- Links the star point of a three-phase transformer to its neutral terminal. With only one phase loaded it carries that phase's full 125 A.
- Heights are below the coils' lower end, depths forward of the core's middle.
- The star point is an aluminium bar 25 high, from 35.5 to 60.5 below, with its rear face at 120.
- The terminal is on the far side of an insulating board, which reaches from 23 to 73 below and from 153 to 163 forward. The board is to carry it.
- A two-way lug bolts on with M8, 39 above its mouth. The mouth faces down at 126 below. A rib 3 thick at the mouth can hook under an edge.
- Tightening cables twists the lug; the bar must not take this.
- An earthed flange ends at 102 forward; keep 8 of air.
- Inlet air to 40 °C; the lug may reach 90 °C.
- 3,000 a year.

The bar is behind the board and the lug in front, so the strap goes over the top as a hook with two unequal legs. A way through the board would need a slot in it.

- **Material and process:** aluminium flat 30 x 6, cut, bent twice to 9 inside radius, and tinned except at the weld end. It welds to the bar without a change of metal, and 125/180 = 0.7 A/mm² keeps it cool.
- **Rear leg:** it lies flat on the bar's rear face and ends 65.5 below, 5 past the bar's edge, for a weld bead. Its back is at 114, 12 from the earthed flange.
- **Bridge:** its underside is 8.3 below the coils, 14.7 over the board, so both bends end above the board and the front leg lies flat on it.
- **Front leg:** two 6.6 holes, 24 apart, take M6 bolts into the board. They hold the twist of the cable screws off the weld.
- **Lug end:** an 8.4 hole at 87 below. The leg stops at 122.5, where the rib hooks under it with 0.5 of play.

The model, in FreeCAD:

```python
"""Neutral strap, upside down: z runs downward from the coils' lower end. The core's middle is on y = 0, and forward is -y."""

import FreeCAD as App
import Part
from FreeCAD import Vector

both = (-1, 1)
secondary_strip = (10.5, 3.7)
secondary_strands = 2
m6_hole = 6.6
bead_room = 5
x_lead_t = secondary_strands * secondary_strip[1]
lead_drop = 12
strap_w = 30
strap_t = 6
strap_r = 9
strap_bolt_pitch = 24
x_strap_jog = lead_drop - (x_lead_t + strap_t) / 2
link_w, link_t = 25, 3
board_drop = 48
mouth_drop = 126  # the lugs open downward, 114 over the pan: the bending space of 250 kcmil by NEC 312.6(A)
strap_bolt_drops = [board_drop + s * strap_bolt_pitch / 2 for s in both]
lug_m8 = 8.4  # lug M8
board_t = 10
board_y = -153
pad_y = board_y - board_t
spacer_l = 30
neutral_y = board_y + spacer_l + link_t
neutral_drop = board_drop + link_w / 2 + bead_room
large_lug = dict(l=51, eye=12)  # 6 AWG to 250 kcmil
x_lug_drop = mouth_drop - large_lug["l"] + large_lug["eye"]
lug_rib, lug_rib_play = 3, 0.5
strap_end = mouth_drop - lug_rib - lug_rib_play

strap_bolt_holes = [(m6_hole, drop) for drop in strap_bolt_drops]  # two bolts keep the torque on a lug's screw off the weld to the bar
x_pad_holes = [(lug_m8, x_lug_drop), *strap_bolt_holes]

outer_z = x_strap_jog - strap_t / 2
inner_z = x_strap_jog + strap_t / 2
section = [
    (neutral_y + strap_t, neutral_drop),
    (neutral_y + strap_t, outer_z),
    (pad_y - strap_t, outer_z),
    (pad_y - strap_t, strap_end),
    (pad_y, strap_end),
    (pad_y, inner_z),
    (neutral_y, inner_z),
    (neutral_y, neutral_drop),
]
points = [Vector(-strap_w / 2, y, z) for y, z in section]
lead = Part.Face(Part.makePolygon(points + points[:1])).extrude(Vector(strap_w, 0, 0))

# the bends, inside and outside
for bend_z, radius in ((inner_z, strap_r), (outer_z, strap_r + strap_t)):
    corners = [e for e in lead.Edges if abs(e.CenterOfMass.z - bend_z) < 1e-6 and abs(e.Length - strap_w) < 1e-6]
    lead = lead.makeFillet(radius, corners)

for d, z in x_pad_holes:
    lead = lead.cut(Part.makeCylinder(d / 2, strap_t + 2, Vector(0, pad_y + 1, z), Vector(0, -1, 0)))

result = lead
Part.show(result)
```
